A washing robot's hose boom swings on an upright 15 mm shaft, and this part holds the shaft's lower bearing under the deck. The bearing is 15 x 32 x 9 mm with an inner ring 20.4 mm across. Taking the underside of the 8 mm deck and support plate as datum, its lower face must lie 24 mm down, just above the shaft's circlip. The deck stack has a 26.5 mm hole. Above it sits the upper housing, with a 26 mm bore that ends at the upper bearing, 14 mm above the datum. Four M4 screws on a 40 mm circle come up from below and pull the two housings together. A snagged hose and the boom's weight load the lower bearing sideways with 1.5 kN. The place is dry, inside a sealed bay. Yearly need: 400.

Both bearings must share one axis, yet they sit in two housings with sheet between them. So the foot carries a 25.95 mm spigot, 13 mm tall, that passes the deck and centres in the upper housing's 26 mm bore, 1 mm short of the upper bearing. The looser hole in the deck plays no part in alignment.

It is turned from 6061-T6 bar. The body is 52 mm across and 24 mm high. The bearing presses 9 mm deep into a 31.98 mm seat from below, against a shoulder with a 21 mm bore, which clears the inner ring by 0.3 mm all round.

The side load acts 19.5 mm below the plate, a tilting moment of 29 N m. Pivoting on the body's edge, it puts about 340 N on each of the two far screws, light work for an M4. The 4.5 mm screw holes leave 1.8 mm of wall to the bearing seat. Anodising finishes it.

The model, in FreeCAD:

```python
"""Post foot."""

import math
import FreeCAD as App
import Part
from FreeCAD import Vector

SHEET = 2
CLEAR = {3: 3.4, 4: 4.5, 5: 5.5, 6: 6.6, 8: 9, 10: 11}  # ISO 273 medium
EDGE = 0.5  # lead-in chamfer
POST_BASE_D = 52
POST_PCD = 40
POST_PILOT = 26
POST_SEAT_Z = 6
FOOT_H, FOOT_BORE = 24, 21
POST_PLATE_T = 6
FOOT_DOWN = SHEET + POST_PLATE_T
B6002 = (15, 32, 9, 20.4)
SEAT_PRESS = 0.02  # N7 in aluminium: it grips the stainless bearing up to 67 C; beyond, the shoulder and the shaft's circlip keep it in place


def bolt_circle(d, count=4):
    return [(d / 2 * math.cos(a), d / 2 * math.sin(a)) for a in [math.tau * (k + 0.5) / count for k in range(count)]]


def rims(part, *circles):
    """The circular edges about the z axis with these (diameter, z)."""
    return [e for e in part.Edges if isinstance(e.Curve, Part.Circle) and any(abs(2 * e.Curve.Radius - d) + (e.Curve.Center - Vector(0, 0, z)).Length < 0.01 for d, z in circles)]


def stepped(start, *steps):
    """Turned shape about z: from start, each step is (diameter, z where it ends)."""
    cylinders = []
    for d, z in steps:
        cylinders.append(Part.makeCylinder(d / 2, z - start, Vector(0, 0, start)))
        start = z
    return cylinders[0].multiFuse(cylinders[1:]).removeSplitter()


POST_SEAT_D = B6002[1] - SEAT_PRESS
FOOT_SPIGOT = (POST_PILOT - 0.05, FOOT_DOWN + POST_SEAT_Z - 1)

foot = stepped(-FOOT_H, (POST_BASE_D, 0), FOOT_SPIGOT)
foot = foot.cut(stepped(-FOOT_H, (POST_SEAT_D, B6002[2] - FOOT_H), (FOOT_BORE, FOOT_SPIGOT[1])))
foot = foot.makeChamfer(EDGE, rims(foot, (POST_BASE_D, -FOOT_H), (POST_SEAT_D, -FOOT_H), (POST_BASE_D, 0), FOOT_SPIGOT))
for x, y in bolt_circle(POST_PCD):
    foot = foot.cut(Part.makeCylinder(CLEAR[4] / 2, FOOT_H + 2, Vector(x, y, -FOOT_H - 1)))

result = foot
Part.show(result)
```
